This is the outer body and outer raceway of a ball bushing for a hardened 16 mm shaft. Positions are from mid-length, on the axis.
- Housing: 28 mm H7. Length 37 mm, 0/-0.2. Two circlip grooves, 1.6 wide, root 27, 26.5 mm, 0/-0.2, over their outer edges.
- Five ball circuits, 72° apart, 2.381 mm balls. Each is a flat oval 9.19 mm from the axis: straights 19.2 long and 4.8 apart, bend radius 2.4. One straight bears on the shaft.
- A plastic retainer, 29.2 long and 23.2 across its corners, enters from one end and must not turn.
- At each end, a split steel stop ring 0.6 thick, 24.7 across when free, has its inner face at 14.8. A rubber seal seats on it; its bead, 24.8 across, lies 0.8 to 1.1 above that seat.
- Radial load: 1,200 N at rest, any direction.
- 200,000 a year.

Rolling contact calls for through-hardened 100Cr6. I turn it from seamless tube, broach the bore, harden it, and grind the outside, lands and ends.

The lands are ground to 16 + 2 × 2.381 = 20.762 mm. A run-in, 0.02 mm deep over 0.8 mm, and a 10° ramp load each ball gradually. Flats at 10.6 mm roof the bends and key the retainer; corners at radius 11.7 mm clear the return balls and leave 1.8 mm under the circlip grooves.

The 23.7 mm end bores let the broach run through, and a cone guides the retainer in. The stop ring's groove is 24.5 mm, the seal's 24.4 mm with a sloping flank that lets the stop ring pass.

One bushing alone misses the static load. With 1,200 N on one row, a ball carries about 136 N and the land sees some 6,000 MPa, against a 5,300 MPa limit. Grooved lands would ease that, but the plain shaft dents first, at about 650 N. So no change to this sleeve alone is enough, and one bushing must not be released for 1,200 N. I have asked the guide's designer to carry that load on two of them, set equally far either side of it: 1,200 / 2 = 600 N each, which is under the shaft's 650 N. Both take the sleeve modelled below, which must not go into production until the guide is changed to hold two.

The model, in CadQuery:

```python
"""Sleeve."""

from math import cos, radians, tan
import cadquery as cq

SHAFT_D = 16  # takes a hardened g6 shaft
OUTER_D = 28  # goes into an H7 housing
LENGTH_BAND = 0.2  # length and groove span are 0/-0.2 in the series, and are drawn at the middle of that band
LENGTH, CLIP_SPAN = 37 - LENGTH_BAND / 2, 26.5 - LENGTH_BAND / 2
CLIP_W, CLIP_D = 1.6, 27  # circlip grooves of the series
CIRCUITS = 5
BALL_D = 2.381  # 3/32 inch
BALL_PITCH = 2.4
ROW_BALLS = 8
STRAIGHT = ROW_BALLS * BALL_PITCH
TAPER_L, TAPER_ANGLE = 1.2, 30
MOUTH_D, MOUTH_CHAMFER = 23.7, 0.2
FUNNEL_Z, SEAT_Z = 13, 14.8  # from the middle: the cone that leads retainer and balls in ends at the snap ring's groove
GROOVE_W, SNAP_GROOVE_D = 0.7, 24.5
SEAL_GROOVE_D, SEAL_GROOVE_Z, SEAL_GROOVE_FLANK = 24.4, 16.2, 0.5  # the snap ring rides on over its sloping flank
LAND_D = SHAFT_D + 2 * BALL_D
LAND_L, LAND_W, LAND_H, LAND_FLANK = STRAIGHT, 2.7, 0.6, 30  # raceways: length, foot, height before boring, flank angle
EASE_D, EASE_Z = LAND_D + 0.04, LAND_L / 2 + 0.8  # ground run-in, on which a ball takes up its load
RAMP_D, RAMP_ANGLE = 21.4, 10  # the lands run out to this bore
FLAT_R, RELIEF_D = 10.6, 23.4  # broached roof over the bends and the return rows
RAMP_Z = EASE_Z + (RAMP_D - EASE_D) / 2 / tan(radians(RAMP_ANGLE))
FACE_D = OUTER_D - 2 * TAPER_L * tan(radians(TAPER_ANGLE))


def bore_section(gap=0):
    """The sleeve's broached section, or the retainer's that lies a gap inside it and is keyed by it."""
    flat_r = FLAT_R - gap
    return (
        cq.Sketch()
        .regularPolygon(flat_r / cos(radians(180 / CIRCUITS)), CIRCUITS, 90)
        .circle(RELIEF_D / 2 - gap, mode="i")
        .parray(flat_r - LAND_H / 2, 0, 360, CIRCUITS)
        .trapezoid(LAND_W + gap, LAND_H, LAND_FLANK, angle=90, mode="s")
    )


def turned(half):
    """Solid of revolution about Z from the upper half of its outline, the lower half being its mirror image."""
    outline = half + [(x, -z) for x, z in reversed(half)]
    return cq.Workplane("XZ").polyline(outline).close().revolve(360, (0, 0), (0, 1))


end = LENGTH / 2
body = turned([
    # circlip groove
    (OUTER_D / 2, CLIP_SPAN / 2 - CLIP_W), (CLIP_D / 2, CLIP_SPAN / 2 - CLIP_W),
    (CLIP_D / 2, CLIP_SPAN / 2), (OUTER_D / 2, CLIP_SPAN / 2),
    # lead-in taper
    (OUTER_D / 2, end - TAPER_L), (FACE_D / 2, end), (0, end),
])
bore = turned([
    # land, run-in, ramp and funnel
    (LAND_D / 2, LAND_L / 2), (EASE_D / 2, EASE_Z), (RAMP_D / 2, RAMP_Z), (RAMP_D / 2, FUNNEL_Z), (MOUTH_D / 2, SEAT_Z),
    # snap ring groove
    (SNAP_GROOVE_D / 2, SEAT_Z), (SNAP_GROOVE_D / 2, SEAT_Z + GROOVE_W), (MOUTH_D / 2, SEAT_Z + GROOVE_W),
    # seal groove
    (MOUTH_D / 2, SEAL_GROOVE_Z - SEAL_GROOVE_FLANK), (SEAL_GROOVE_D / 2, SEAL_GROOVE_Z),
    (SEAL_GROOVE_D / 2, SEAL_GROOVE_Z + GROOVE_W), (MOUTH_D / 2, SEAL_GROOVE_Z + GROOVE_W),
    # mouth
    (MOUTH_D / 2, end - MOUTH_CHAMFER), (MOUTH_D / 2 + MOUTH_CHAMFER, end), (0, end),
])
broached = cq.Workplane("XY").placeSketch(bore_section()).extrude(end, both=True)

result = body.cut(broached).cut(bore)
```
